Housing for an underwater LED lamp on a bendable arm; 120 a year. It must keep out water at 5 MPa and get rid of about 13 W.

Distances run back from the front face.

- Window: glass, 64 mm across, 10 mm thick, outer face at 7 mm. A screwed ring, M70 × 1 and 7 mm high, holds it.
- LED board: 57.6 mm across, on a thermal pad whose back lies at 24.5 mm. A reflector clamps it with three M2.5 screws on a 25.5 mm radius, 5 mm of thread each.
- Connector: 7/16-20 UNF with an 11 mm stud, on the axis at the rear, facing back. A 3 mm lead runs from it to the board.
- Arm: an M8 stud, 8 mm long, enters from the side at 44 mm. Its 15 mm seat lies 18 mm off the axis.

The lamp should be slim behind its head, so the arm can fold close. Fresh and sea water.

Heat and pressure both ask for metal, so I turn the body from 6061 and anodise it.

The head is 76 mm across. Behind the ring's thread is the window's pocket, with an O-ring groove that seals on the glass's edge. Sea pressure pushes the glass onto a shoulder with 16 kN, about 38 MPa.

The board's pad lies on a flat floor with water close behind it. Outside the neck, some 9 mm of aluminium lie between them, which cost 13 × 9 / (0.167 × 1,390) = 0.5 K. The floor is thick enough to keep the M2.5 threads blind.

Behind the head the body drops to a 40 mm neck, then to 24 mm at the connector, 78 mm from the front. A 7 mm way for the lead runs through it. The arm's M8 thread is 9 mm deep and stops short of that way, so it can't leak. Its 15 mm seat is spot-faced into the neck.

CAD program (CadQuery, mm):

```python
"""Lamp body. The board lies on a thermal pad on its floor, which the water cools from behind; a slim neck takes the arm and the connector."""

import cadquery as cq

PITCH = {2: 0.4, 2.5: 0.45, 3: 0.5, 4: 0.7, 5: 0.8, 6: 1, 8: 1.25, 10: 1.5, 11.11: 1.27, 16: 2}  # ISO 261 coarse, and 7/16-20 UNF
PORT_D = 11.11
PORT_THREAD_L = 12
GROOVE_DEPTH = 1.6
GROOVE_W = 2.7
LAMP_PORT = (70, 7, 64, 10, 58)
LAMP_D, LAMP_BODY_D, LAMP_NECK_D, LAMP_TAIL_D, LAMP_L, LAMP_FLOOR, LAMP_STUD_Z, LAMP_STUD_R, LAMP_WAY = 76, 66, 40, 24, 78, -24.5, -44, 18, 7
REFLECTOR_SCREW_R = 25.5


def half_section(corners):
    """The solid revolved about Z from corners (diameter, z)."""
    return cq.Workplane("XZ").polyline([(d / 2, z) for d, z in corners]).close().revolve(360, (0, 0), (0, 1))


def tapped(places, d, depth):
    """The room of a blind tapped hole below z = 0 of each place; the core is drilled two pitches deeper."""
    core, floor = round(d - PITCH[d], 2), -depth - 2 * PITCH[d]
    room = half_section([(0, 0), (d, 0), (d, -depth), (core, -depth), (core, floor), (0, floor - 0.18 * core)]).val()
    return places.eachpoint(lambda loc: room.moved(loc), True)


def groove(d, root, start, end):
    return [(d, start), (root, start), (root, end), (d, end)]


def window_seat(window_d, thickness, z):
    """A window's pocket below z, with the O-ring groove that seals on its ground edge."""
    bore, start = window_d + 0.2, z - (thickness - GROOVE_W) / 2
    return [(bore + 2 * 0.5, z - 0.3), (bore, z - 0.3 - 0.5),
            *groove(bore, window_d + 2 * GROOVE_DEPTH, start, start - GROOVE_W), (bore, z - thickness)]


def port_mouth(port):
    """A housing's front, from its face at z = 0 inward: the ring's thread, relief and the window's pocket."""
    thread, ring_h, window_d, thickness, bore = port
    relief = -ring_h + 2.2
    return [(thread, 0), (thread, relief), (thread + 0.4, relief), (thread + 0.4, -ring_h - 0.3),
            *window_seat(window_d, thickness, -ring_h),
            (bore + 2 * 0.3, -ring_h - thickness), (bore, -ring_h - thickness - 0.3)]


def rim(z):
    """Selects the circular edge about the axis at height z."""
    return cq.selectors.NearestToPointSelector((0, 0, z))


MODULE_THREAD = (2.5, 5)
LAMP_STUD = cq.Plane(origin=(LAMP_STUD_R, 0, LAMP_STUD_Z), xDir=(0, 1, 0), normal=(1, 0, 0))
STUD_THREAD, STUD_SPOT = (8, 9), 15
TAIL = cq.Plane(origin=(0, 0, -LAMP_L), xDir=(1, 0, 0), normal=(0, 0, -1))

# outside
body = (
    half_section([(0, -LAMP_L), (LAMP_TAIL_D, -LAMP_L), (LAMP_NECK_D, -53), (LAMP_NECK_D, -35), (LAMP_BODY_D, -30.5),
                  (LAMP_BODY_D, -25), (LAMP_D, -20), (LAMP_D, 0), (0, 0)])
    .edges(rim(-53)).fillet(6)
    .edges(rim(-30.5)).fillet(2)
    .edges(rim(-20)).fillet(2)
    .edges("<Z or >Z").fillet(1.5)
)

# window port, chamber and the way through the neck
body = body.cut(half_section([(0, 0), *port_mouth(LAMP_PORT), (LAMP_PORT[4], LAMP_FLOOR), (LAMP_WAY, LAMP_FLOOR),
                              (LAMP_WAY, -LAMP_L), (0, -LAMP_L)]))

# connector thread in the tail
body = body.cut(tapped(cq.Workplane(TAIL), PORT_D, PORT_THREAD_L))

# spot face and thread for the arm's stud
body = body.cut(cq.Workplane(LAMP_STUD).circle(STUD_SPOT / 2).extrude(6))
body = body.cut(tapped(cq.Workplane(LAMP_STUD), *STUD_THREAD))

# reflector screws
reflector_holes = cq.Workplane("XY", origin=(0, 0, LAMP_FLOOR)).polarArray(REFLECTOR_SCREW_R, 20, 360, 3)
body = body.cut(tapped(reflector_holes, *MODULE_THREAD))

result = body
```
